Each cleaning head shows its state by lamps on a circuit board under the ridge of its cover. This part brings the light out and closes the opening against dust.

The datum is the outside of the ridge, which is rounded to a 25 mm radius. The slot there is 45.8 × 4.8 mm with 2 mm corners, runs along the ridge, and narrows inward by 5° a side through the 2 mm roof. The board lies 16 mm below the ridge. The part goes in from outside and must not drop through. It sees sun, heat up to 60 °C and a cloth now and then. Quantity: 4,000 a year.

Polycarbonate passes the light and stands the heat and knocks on top of a cover. It must be a UV-stabilised grade, as the plain one yellows and turns brittle in the sun. The piece is small and solid, so it is simply moulded.

Its sides have the slot's own 5° taper. The taper catches it without a flange, so it can't fall on to the board, and leaves only a thin joint for the glue. The fit alone can't set its height: 0.05 mm in width moves it by 0.3 mm, and the two mouldings can scatter by that much. The lens's mould must therefore be made 0.1 mm smaller than drawn in width and length, and a jig must hold the top at its drawn height while the glue sets in the gap of 0.05 mm a side. The same taper draws it from the mould.

The top follows the rounded ridge and stands 0.2 mm proud, so no trough is left to hold dust. The lens is about 3.4 mm thick at the crown and reaches 1.2 mm past the roof's inner face. The whole wall of the slot is therefore bonded, and the lower end stays well clear of the board.

The part in FreeCAD (millimetres):

```python
"""Indicator lens, drawn where it sits in the head: Z is up, the ridge runs along X, and its outside, the datum, is at Z = 123.95."""

import math
import FreeCAD as App
import Part
from FreeCAD import Vector

DRAFT = 1.0
HOOD_Z = 61
SHOULDER_Z = 104
APEX_Z = 126
COVER_Y = 54
LENS_X, LENS_L, LENS_W = 176, 46, 5


def lean(height, draft=DRAFT):
    return abs(height) * math.tan(math.radians(draft))


def outline(z, inset=0.0):
    """The lens's rounded rectangle at height z, moved inward by inset."""
    r = 2 - inset
    dx, dy = LENS_L / 2 - 2, LENS_W / 2 - 2
    arcs = []
    for sx, sy, start in [(1, 1, 0), (-1, 1, 90), (-1, -1, 180), (1, -1, 270)]:
        centre = Vector(LENS_X + sx * dx, sy * dy, z)
        angles = [math.radians(start + a) for a in (0, 45, 90)]
        arcs.append([centre + Vector(r * math.cos(a), r * math.sin(a), 0) for a in angles])
    edges = []
    for arc, following in zip(arcs, arcs[1:] + arcs[:1]):
        edges.append(Part.Arc(*arc).toShape())
        edges.append(Part.LineSegment(arc[-1], following[0]).toShape())
    return Part.Wire(edges)


def lens_slot(bottom):
    top = APEX_Z - 1
    return Part.makeLoft([outline(top), outline(bottom, lean(top - bottom, 5))], True, True)


def ridge(inset=0.0):
    """The rounded ridge of the covers, as a full cylinder over the length of the lens."""
    slope = math.atan2(APEX_Z - SHOULDER_Z, COVER_Y - lean(SHOULDER_Z - HOOD_Z))
    axis_z = APEX_Z - 25 / math.cos(slope)
    # Pointing along -X keeps the cylinder's seam at the bottom, clear of the lens
    return Part.makeCylinder(25 - inset, LENS_L + 10, Vector(LENS_X + LENS_L / 2 + 5, 0, axis_z), Vector(-1, 0, 0))


lens = lens_slot(APEX_Z - 5.2).common(ridge(-0.2)).removeSplitter()

result = lens
Part.show(result)
```
